- Carries the winding of a small solenoid in a breaker. One shape must serve three solenoids, two of them on 400 V.
- Datum: the steel shelf it stands on. On the 400 V solenoids a steel yoke closes the top 30 mm above, and the yoke's leg is 17 mm from the axis. On the third, the 16 mm head of the fixed core closes the top at the same height, and the leg is 17.5 mm away.
- A 12 mm steel plunger slides through it, 7 mm of stroke, and meets a fixed 12 mm steel core.
- The winding needs 5 mm of depth and 25 mm of length. At 400 V it draws 1.6 A in pulses of 60 ms; the third solenoid's takes 0.27 A at 24 V.
- The 400 V coils are moulded over afterwards, at injection pressure. From winding to steel there must be at least 3 mm along the surface.
- 9,000 a year.

Every millimetre of tube wall pushes the winding out towards the yoke's leg, so the tube should be thin, yet stand the pressure of overmoulding. PBT with 30 % glass fills so thin a wall and is V0, but it stands the pressure only with its bore filled. Melt at 30 MPa would put about 30 x 7.5 / 1.25 = 180 MPa round an empty tube, more than this PBT bears. Two tapered pins, one from each end, must therefore fill the bore while the coil is moulded over.

The bore is 12.5 mm at the ends and narrows by draft to about 12.2 in the middle, where two slides meet. That still clears the 12 mm plunger. The tube's outside is 15 mm, which leaves walls of 1.25 to 1.4 mm.

Two flanges, 28 mm across, 2.5 mm thick at the tube and 2.2 mm at the rim, stand 25 mm apart and fill the 30 mm height. The winding ends at 25 mm diameter. The path to the steel is 1.5 mm up the flange and 2.2 mm over its edge, 3.7 mm in all. At 14 mm radius the flange stays 3 mm from the yoke's leg.

Split mould halves form the winding space, and the flanges taper slightly to release.

The part in build123d (millimetres):

```python
"""Bobbin."""

from build123d import *

ZERO = (0, 0)
DEEP_DRAFT = 0.5
COIL_H = 30
BOBBIN_D = 15
BOBBIN_R = 14
BOBBIN_FLANGE = 2.5


def outline(*points, r=0):
    """A polygon; a third number at a corner, or r for all of them, rounds it."""
    area = sum(a[0] * b[1] - a[1] * b[0] for a, b in zip(points, points[1:] + points[:1]))
    with BuildSketch(mode=Mode.PRIVATE) as sketch:
        Polygon(*[p[:2] for p in (points if area > 0 else points[::-1])], align=None)
        for p in points:
            if radius := p[2] if len(p) > 2 else r:
                fillet(sketch.vertices().sort_by_distance((*p[:2], 0))[0], radius)
    return sketch.sketch


def discs(d, *centres):
    with BuildSketch(mode=Mode.PRIVATE) as sketch:
        with Locations(*centres or [ZERO]):
            Circle(d / 2)
    return sketch.sketch


def pad(axis, start, end, *sketches, draft=0, r=0, mode=Mode.ADD):
    """Extrudes sketches along an axis; with draft they narrow from start to end, and r rounds the end."""
    plane = {"x": Plane.YZ.offset(start), "y": Plane.XZ.offset(-start), "z": Plane.XY.offset(start)}[axis]
    depth = start - end if axis == "y" else end - start
    bases = [face if face.normal_at().Z > 0 else -face for sketch in sketches for face in sketch.faces()]
    prisms = [Solid.extrude(face, (0, 0, abs(depth))) for face in bases]
    if draft:
        prisms = [prism.draft(prism.faces().sort_by(Axis.Z)[1:-1], Plane.XY, draft) for prism in prisms]
    if r:
        prisms = [prism.fillet(r, prism.faces().sort_by(Axis.Z)[-1].edges()) for prism in prisms]
    add([plane * (prism if depth > 0 else prism.mirror(Plane.XY)) for prism in prisms], mode=mode)


def cut(axis, start, end, *sketches, draft=0, r=0):
    pad(axis, start, end, *sketches, draft=draft, r=r, mode=Mode.SUBTRACT)


half = [(6, 0), (BOBBIN_R, 0.15), (BOBBIN_R, BOBBIN_FLANGE - 0.15), (BOBBIN_D / 2, BOBBIN_FLANGE, 0.5)]
with BuildPart() as bobbin:
    revolve(Plane.XZ * outline(*half, *[(r, COIL_H - z, *rest) for r, z, *rest in half[::-1]]), Axis.Z)
    for end in (0, COIL_H):
        cut("z", end, COIL_H / 2, discs(12.5), draft=DEEP_DRAFT)

result = bobbin.part
```
